- Sits between an actuator's tail tube and its swivel flange, carries a position probe, and passes the actuator's push, 67 kN in a pressure surge.
- Heights run from the tube's lower end face, up positive.
- Tube above: 80 mm bore, 96 mm outside. Moving parts come down to 53 mm.
- Four M16 tie rods, on an 88 mm square outside the tube, clamp tube, base and flange together.
- Flange below: recess 80 mm wide and 3.5 mm deep, with a 4 mm dowel on a 44 mm radius standing 5.5 mm proud.
- Probe, pointing up on the axis: M18 x 1.5 thread 25 mm long. Its head, below the seat, is 34 mm across flats and 26 mm high. It reads from 51 to 256 mm above its seat; its tip is at 319.5 mm.
- The magnet's middle travels from 65.5 to 265.5 mm. The hole for the tip ends at 333 mm.
- A 3 mm lead, bent to 12 mm radius, runs to a side socket opposite the dowel: 26 mm square flange, M3 screws on 19 mm square, and a 13 mm body that reaches 10 mm in.
- 60 a year, indoors.

The probe's seat decides the layout. The magnet's travel wants it between 9.5 and 14.5 mm, and the probe's tip wants it below 13.5 mm. I put it at 12 mm.

The head then hangs to −14 mm and the lead's bend to −26 mm, so the flanged body is 29 mm high. Above the seat, a 25 mm thick roof takes the whole probe thread. It forms a 79.9 mm spigot that centres the tube, and ends at 37 mm, clear of the moving parts. A 3 mm pilot of the same diameter centres the base in the flange below, and a hole over the dowel sets its angle.

The room inside is 68 mm wide, for the head and one slack loop of lead. Tightened to 80 kN each, as is usual for M16 of class 8.8, the tie rods add 320 kN to the push: 387 kN at most. About 3,400 mm² of wall is left at the socket hole: 387,000 / 3,400 = 114 MPa. The tube's chamfered end bears on only 1,900 mm²: 387,000 / 1,900 = 204 MPa. Plain C45 yields at about 305 MPa, so it is enough.

Nearly every surface is round, so I turn it, then mill one flat for the socket, 2.5 mm deep.

The part in build123d (millimetres):

```python
"""Sensor base. z = 0 is the flange's top face, 29 mm below the tube's lower end face."""

import functools
import math
from collections import namedtuple
from build123d import *

TAIL_D = 96
TAIL_BORE = 80
PILOT_PLAY = 0.1
BASE_H = 29
BASE_PILOT, BASE_SPIGOT, BASE_ROOM_D, BASE_ROOM_H = 3, 37, 68, 41
SOCKET_Z = 14.5
SOCKET_Y = 45.5
SOCKET_PITCH = 19
DOWEL_R, DOWEL_D, DOWEL_L = 44, 4, 12
Drill = namedtuple("Drill", "d depth")  # ends in a 118 degree point
Tap = namedtuple("Tap", "d pitch depth")
Holes = namedtuple("Holes", "side points steps")
POINT = 0.5 / math.tan(math.radians(59))
SIDES = {"+X": (1, 0, 0), "-X": (-1, 0, 0), "+Y": (0, 1, 0), "-Y": (0, -1, 0), "+Z": (0, 0, 1), "-Z": (0, 0, -1)}
DOWN = (Align.CENTER, Align.CENTER, Align.MAX)


def over_dowel(d, out):
    """The hole that takes a dowel's free end."""
    return (Drill(d + 0.2, out + 1),)


def four(a, b):
    return [(-a, -b), (a, -b), (a, b), (-a, b)]


BASE_HOLES = {
    "socket": Holes("-Y", [(0, -SOCKET_Y, SOCKET_Z)], (Drill(14, 13),)),
    "socket screws": Holes("-Y", [(x, -SOCKET_Y, SOCKET_Z + z) for x, z in four(SOCKET_PITCH / 2, SOCKET_PITCH / 2)], (Tap(3, 0.5, 7), Drill(2.5, 8.5))),
    "dowel": Holes("-Z", [(0, DOWEL_R, 0)], over_dowel(DOWEL_D, DOWEL_L / 2)),
}
PROBE_THREAD = Tap(18, 1.5, BASE_H + BASE_SPIGOT - BASE_ROOM_H)


def places(holes, sink=0):
    """A place on each hole's axis, sink below the face, with z pointing out."""
    return [Location(Plane(point, x_dir=(0, 0, 1) if "Z" not in holes.side else (0, -1, 0), z_dir=SIDES[holes.side])) * Pos(0, 0, -sink) for point in holes.points]


@functools.cache
def cutter(steps):
    """What one hole takes away, from z = 0 down."""
    with BuildPart() as hole:
        for step in steps:
            Cylinder(step.d / 2, step.depth, align=DOWN)
            if isinstance(step, Drill):
                with Locations((0, 0, -step.depth)):
                    Cone(0, step.d / 2, POINT * step.d, align=DOWN)
    return hole.part


def drill(table):
    """Cuts every hole of a table from the part being built."""
    for holes in table.values():
        with Locations(*places(holes)):
            add(cutter(holes.steps), mode=Mode.SUBTRACT)


def section(*points):
    """A half section (radius, height), to be revolved about z."""
    with BuildSketch(Plane.XZ) as sketch:
        with BuildLine():
            Polyline(*points, close=True)
        make_face()
    return sketch.sketch


def base_profile():
    """The outside, from below."""
    pilot, rim, top = (TAIL_BORE - PILOT_PLAY) / 2, TAIL_D / 2, BASE_H + BASE_SPIGOT
    return [(pilot - 0.5, -BASE_PILOT), (pilot, 0.5 - BASE_PILOT), (pilot, 0), (rim, 0), (rim, BASE_H - 0.5), (rim - 0.5, BASE_H), (pilot, BASE_H), (pilot, top - 1), (pilot - 1, top)]


with BuildPart() as base:
    room, thread = BASE_ROOM_D / 2, PROBE_THREAD.d / 2
    revolve(section((room, -BASE_PILOT), *base_profile(), (thread, BASE_H + BASE_SPIGOT), (thread, BASE_ROOM_H), (room, BASE_ROOM_H)), Axis.Z)
    with Locations((0, -SOCKET_Y, 0)):
        Box(TAIL_D, 10, BASE_H, align=(Align.CENTER, Align.MAX, Align.MIN), mode=Mode.SUBTRACT)
    drill(BASE_HOLES)

result = base.part
```
